We need the lid over the battery opening of a survey drone, 150 a year. It comes off at every battery change, and it must continue the body's outline flush.

Measure from the rear end of the opening, along its flat rim. At 0, 192 and 368 mm (the front end) the body is about 243, 212 and 118 mm wide at the rim, and its crown stands about 36, 64 and 34 mm above it. The flanks lean inward all the way up.

A 3 mm stiffening ring will be bonded inside the rim, and a hook under the front end. Two posts of 8 mm diameter pass through the lid, square to the rim, 16 mm from the rear end and 78 mm to either side of the middle. In flight the air pulls on it with about 20 N. It stands in full sun, at up to 40 °C air temperature.

The lid is a shallow dome with flanks that lean inward, so it releases straight up from a forming tool. I vacuum-form it from ABS sheet, paint it white against the sun and let the router cut the post holes. At 150 a year, one simple tool is cheap next to printing or laminating a lid this long.

The wall is 1.3 mm. The 20 N of air pull spreads over some 0.07 m², about 300 Pa, which a doubly curved shell carries easily. The free edge is the floppy part, and the bonded ring stiffens that, so the sheet needs no flange or rib of its own.

The rim is one flat plane, 368 mm long. The two post holes are 8.2 mm, which leaves 0.1 mm all round the posts. They are cut square to the rim, in line with the posts, although the skin slopes there.

CAD program (CadQuery, mm):

```python
"""Front cover."""

import math
import cadquery as cq

POD_WALL = 1.3
SLIP = 0.2  # play in slots and sockets
POD = [(-468, 36, -42, -6, 30, 2, 2), (-395, 55, -75, -4, 37, 2.1, 2.4), (-302, 85, -106, 2, 45, 2.2, 3), (-198, 118, -128, 12, 55, 2.2, 3.5),
       (-78, 139, -151, 19, 64, 2.2, 3.5), (52, 142, -161, 22, 72, 2.2, 3.5), (177, 139, -165, 19, 76, 2.2, 3.5), (291, 129, -166, 3, 78, 2.2, 3.5),
       (416, 112, -164, -20, 70, 2.2, 3.4), (520, 90, -155, -42, 43, 2.2, 3), (593, 67, -137, -59, 7, 2.1, 2.6), (645, 43, -113, -73, -30, 2, 2.2),
       (670, 22, -97, -79, -58, 2, 2), (678, 8, -89, -81, -73, 2, 2)]
POD_LEAN = (0.12, 0.25, 0.04)  # the flanks lean in from the chine, above and below; the belly rises from the keel, for draft
NOSE_X = POD[-1][0]
TAIL_X = POD[0][0]
HATCH_X, HATCH_Z, HATCH_SLOPE, HATCH_LENGTH = 228, 42, 11, 368  # front cover: rear corner, slope and length of its lower edge


def sin(degrees):
    return math.sin(math.radians(degrees))


def cos(degrees):
    return math.cos(math.radians(degrees))


def running(steps):
    """The running total of the steps, from 0."""
    totals = [0]
    for step in steps:
        totals.append(totals[-1] + step)
    return totals


def last_upto(values, x):
    """The index of the last of the rising values that is not above x."""
    return sum(v <= x for v in values) - 1


def smooth(points):
    """A smooth curve through points."""
    return cq.Edge.makeSpline([cq.Vector(*p) for p in points], parameters=list(range(len(points))))


def row_at(rows, x):
    """The row at x, on curves that pass through the given rows and never overshoot them."""
    steps = [b[0] - a[0] for a, b in zip(rows, rows[1:])]
    rates = [[(v - u) / h for u, v in zip(a, b)] for a, b, h in zip(rows, rows[1:], steps)]
    blend = lambda p, q, g, h: 3 * (g + h) / ((2 * h + g) / p + (h + 2 * g) / q) if p * q > 0 else 0
    slopes = [rates[0], *([blend(p, q, g, h) for p, q in zip(a, b)] for a, b, g, h in zip(rates, rates[1:], steps, steps[1:])), rates[-1]]
    k = min(max(last_upto([r[0] for r in rows], x), 0), len(steps) - 1)
    t, h = (x - rows[k][0]) / steps[k], steps[k]
    return [(1 + 2 * t) * (1 - t) ** 2 * a + t * (1 - t) ** 2 * h * p + t * t * (3 - 2 * t) * b + t * t * (t - 1) * h * q
            for a, b, p, q in zip(rows[k], rows[k + 1], slopes[k], slopes[k + 1])]


def quarter(row, upper, lean, count):
    """Points at even steps from the widest line to the centre plane."""
    x, half, low, mid, high, n_up, n_low = row
    rise, n = (high - mid, n_up) if upper else (low - mid, n_low)
    share = min(max(half - 36, 0) / 30, 1)  # round sections have neither chine nor keel
    lean, keel = lean[not upper] * abs(rise) * share, 0 if upper else lean[2] * share
    fine = []
    for k in range(201):
        up, out = sin(k * 0.45) ** (2 / n), abs(cos(k * 0.45)) ** (2 / n) * (k < 200)
        y = (half - lean * up) * out
        fine.append(complex(y, mid + (rise + keel * y) * up))
    run = running(abs(b - a) for a, b in zip(fine, fine[1:]))
    points = [fine[0]]
    for k in range(1, count):
        s = run[-1] * k / count
        i = last_upto(run, s)
        points.append(fine[i] + (fine[i + 1] - fine[i]) * (s - run[i]) / (run[i + 1] - run[i]))
    return [*points, fine[-1]]


def outline(rows, lean, x, wall=0.0, count=9):
    """The upper and the lower curve of the section at x as (y, z), from left to right, a wall's thickness inside the skin."""
    curves = []
    for upper in (True, False):
        points, before, after = (quarter(row_at(rows, x + dx), upper, lean, count) for dx in (0, -0.5, 0.5))
        inner = []
        for k, p in enumerate(points):
            way = points[min(k + 1, count)] - points[max(k - 1, 0)]
            normal = 1 if k == 0 else (1j if upper else -1j) if k == count else way / abs(way) * (-1j if upper else 1j)
            flare = ((after[k] - before[k]) / normal).real
            inner.append(p - normal * wall * math.hypot(1, flare))
        curves.append([(p.real, p.imag) for p in inner] + [(-p.real, p.imag) for p in inner[-2::-1]])
    curves[1][0], curves[1][-1] = curves[0][0], curves[0][-1]
    return curves


def hull(rows, lean, x0, x1, wall, step, count=9):
    """The body between x0 and x1, lofted through sections that crowd where the outline turns."""
    fine = [row_at(rows, x0 + (x1 - x0) * k / 400) for k in range(401)]
    run = running(math.hypot(b[0] - a[0], 2 * max(abs(v - u) for u, v in zip(a[1:5], b[1:5]))) for a, b in zip(fine, fine[1:]))
    n, wires = max(round(run[-1] / step), 3), []
    for k in range(n + 1):
        s = run[-1] * k / n
        i = min(last_upto(run, s), 399)
        x = fine[i][0] + (fine[i + 1][0] - fine[i][0]) * (s - run[i]) / (run[i + 1] - run[i])
        above, below = outline(rows, lean, x, wall, count)
        wires.append(cq.Wire.assembleEdges([smooth([(x, *p) for p in above]), smooth([(x, *p) for p in below[::-1]])]))
    return cq.Workplane(obj=cq.Solid.makeLoft(wires))


def pod(wall=0.0):
    """The pod's outside, or the room a wall inside it, which runs out at both ends; seen from the front cover's lower edge."""
    past = 0.5 * bool(wall)
    body = hull(POD, POD_LEAN, TAIL_X - past, NOSE_X + past, wall, 45)
    return body.translate((-HATCH_X, 0, -HATCH_Z)).rotate((0, 0, 0), (0, 1, 0), -HATCH_SLOPE)


HATCH_SCREWS = [(16, 78), (16, -78)]
COVER_POST_D = 8

hatch_outside = pod().intersect(cq.Workplane("XY").box(HATCH_LENGTH, 400, 120, centered=(False, True, False)))
posts = cq.Workplane("XY", origin=(0, 0, -1)).pushPoints(HATCH_SCREWS).circle((COVER_POST_D + SLIP) / 2).extrude(100)

result = hatch_outside.cut(pod(POD_WALL)).cut(posts)
```
